This wheel of a compact servo gear train sits on a 10-tooth, module 0.4 pinion (shift +0.45), whose teeth are turned down to 4.62 mm for 1.2 mm below a shoulder, but it has to be driven much lower down, with 0.47 N·m at stall. Measured down from that shoulder, a fixed post 7.6 mm across stands on the same axis from 1.75 mm on; the driving pinion (12 teeth, module 0.3, shift +0.4, ratio 5.25:1) lies 11.25 mm away from 3.65 to 5.05 mm. On that same neighbouring axis turn a 10.2 mm gear, down to 3.45 mm, and a large wheel, from 5.05 mm on. Make 5,000 a year for greased running.

The seat is above the post and the mesh beside it, so the wheel becomes a bell. Its hub is 9.6 mm across and bored to 8.2 mm, which clears the post by 0.3 mm all round and leaves a wall of 0.7 mm.

The 63-tooth rim is 19.26 mm across and 1 mm thick. It lies from 3.75 to 4.75 mm below the shoulder, 0.3 mm clear of the gear above and of the wheel below.

The load at the rim is small, 0.47 / 0.00945 = 50 N. At the 1.2 mm thick roof the same torque acts on a far smaller radius, so the pinion's ten shortened teeth lock into a broached hole there, at about 42 MPa.

Hub and rim are turned on the bar and the bell is bored in a second chucking, in 16MnCr5. After hobbing it is case-hardened, with the hub capped so that the hole's fine teeth stay tough.

CAD program (build123d, mm):

```python
"""Second wheel."""

import math
from collections import namedtuple
from functools import cache
from build123d import *

EDGE = 0.2
Gear = namedtuple("Gear", "module teeth shift thinned", defaults=[0])
PRESSURE_ANGLE = 20
WHEEL_2 = Gear(0.3, 63, -0.4, 0.03)
PINION_2 = Gear(0.4, 10, 0.45)
PRESS = 0.02
BREAK = 0.1  # the lead-in's cone runs on this far into the open hole
Compound_gear = namedtuple("Compound_gear", "wheel pinion wheel_face pinion_face spigot pilot seat level")
SECOND = Compound_gear(WHEEL_2, PINION_2, 1, 3.3, 4.6, 3.7, 1.2, 6.55)
BELL_D, BELL_BORE, BELL_HIGH = 9.6, 8.2, 4.75  # the second wheel's raised hub, over the fixed post
DOWN = (0, 0, -1)
HANGING = (Align.CENTER, Align.CENTER, Align.MAX)


def hole(d, start, end, thread=0, size=0, mouth=0):
    """A hole from one level to another, with a thread of that size and length, and a chamfer at its mouth."""
    way, first = math.copysign(1, end - start), (size or d) / 2
    points = [(0, 0), (first + mouth, 0)] + [(first, mouth)] * bool(mouth) + [(first, thread), (d / 2, thread)] * bool(thread)
    points += [(d / 2, abs(end - start)), (0, abs(end - start))]
    with BuildPart() as room:
        revolve(section([(r, start + way * z) for r, z in points]), Axis.Z)
    return room.part


def section(points):
    """Half of a turned piece's section, from (radius, z) points."""
    with BuildSketch(Plane.XZ) as half:
        with BuildLine():
            Polyline(*points, close=True)
        make_face()
    return half.sketch


def tip_r(gear):
    return gear.module * (gear.teeth / 2 + 1 + gear.shift)


def root_r(gear):
    return tip_r(gear) - 2.25 * gear.module


def half_tooth(gear, r):
    """Half the angle that an involute tooth takes at radius r."""
    pressure, pitch_r = math.radians(PRESSURE_ANGLE), gear.module * gear.teeth / 2
    roll = math.acos(min(pitch_r * math.cos(pressure) / r, 1))
    thick = gear.module * (math.pi / 2 + 2 * gear.shift * math.tan(pressure)) - gear.thinned
    return thick / 2 / pitch_r + math.tan(pressure) - pressure - math.tan(roll) + roll


def polar(r, angle):
    return (r * math.cos(angle), r * math.sin(angle))


@cache
def teeth(gear):
    """A gear's outline, with one tooth on +X."""
    root, tip, step = root_r(gear), tip_r(gear), 2 * math.pi / gear.teeth
    base = gear.module * gear.teeth / 2 * math.cos(math.radians(PRESSURE_ANGLE))
    foot = base if base > root + 0.02 else root
    rise, fall = ([polar(r, side * half_tooth(gear, r)) for r in (foot, (foot + tip) / 2, tip)] for side in (-1, 1))
    before, after, following = (polar(root, a) for a in (-half_tooth(gear, foot), half_tooth(gear, foot), step - half_tooth(gear, foot)))
    with BuildLine() as tooth:
        ThreePointArc(*rise)
        Line(rise[-1], fall[-1])
        ThreePointArc(*fall)
        Line(after, following)
        if foot > root:
            Line(before, rise[0])
            Line(fall[0], after)
    with BuildSketch() as plan:
        make_face([edge.rotate(Axis.Z, 360 * k / gear.teeth) for k in range(gear.teeth) for edge in tooth.edges()])
    return plan.sketch


def broach_points(pair_of):
    """The wheel's hole: the form of the pinion's shortened teeth, tight on their flanks and tips."""
    gear, inner, outer = pair_of.pinion, pair_of.pilot / 2, pair_of.spigot / 2
    flank = [(r, half_tooth(gear, r) - PRESS / 4 / r) for r in (inner, (inner + outer) / 2, outer)]
    tooth = [(r, -a) for r, a in flank] + flank[::-1]
    return [polar(r, a + 2 * math.pi * k / gear.teeth) for k in range(gear.teeth) for r, a in tooth]


def broached(pair_of):
    with BuildSketch() as plan:
        Polygon(*broach_points(pair_of), align=None)
    return plan.sketch


def toothed_hole(pair_of):
    """The broached hole of a wheel, with a lead-in on its teeth."""
    with BuildPart() as room:
        extrude(broached(pair_of), pair_of.seat, dir=DOWN)
        Cone(pair_of.pilot / 2 - BREAK, pair_of.pilot / 2 + EDGE, BREAK + EDGE, align=HANGING)
    return room.part


with BuildPart() as wheel:
    extrude(Pos(0, 0, -BELL_HIGH) * teeth(WHEEL_2), SECOND.wheel_face, dir=(0, 0, 1))
    Cylinder(BELL_D / 2, BELL_HIGH, align=HANGING)
    chamfer(wheel.edges().group_by(Axis.Z)[-1], EDGE)
    add(hole(BELL_BORE, -BELL_HIGH, -SECOND.seat, mouth=EDGE), mode=Mode.SUBTRACT)
    add(toothed_hole(SECOND), mode=Mode.SUBTRACT)

result = wheel.part
```
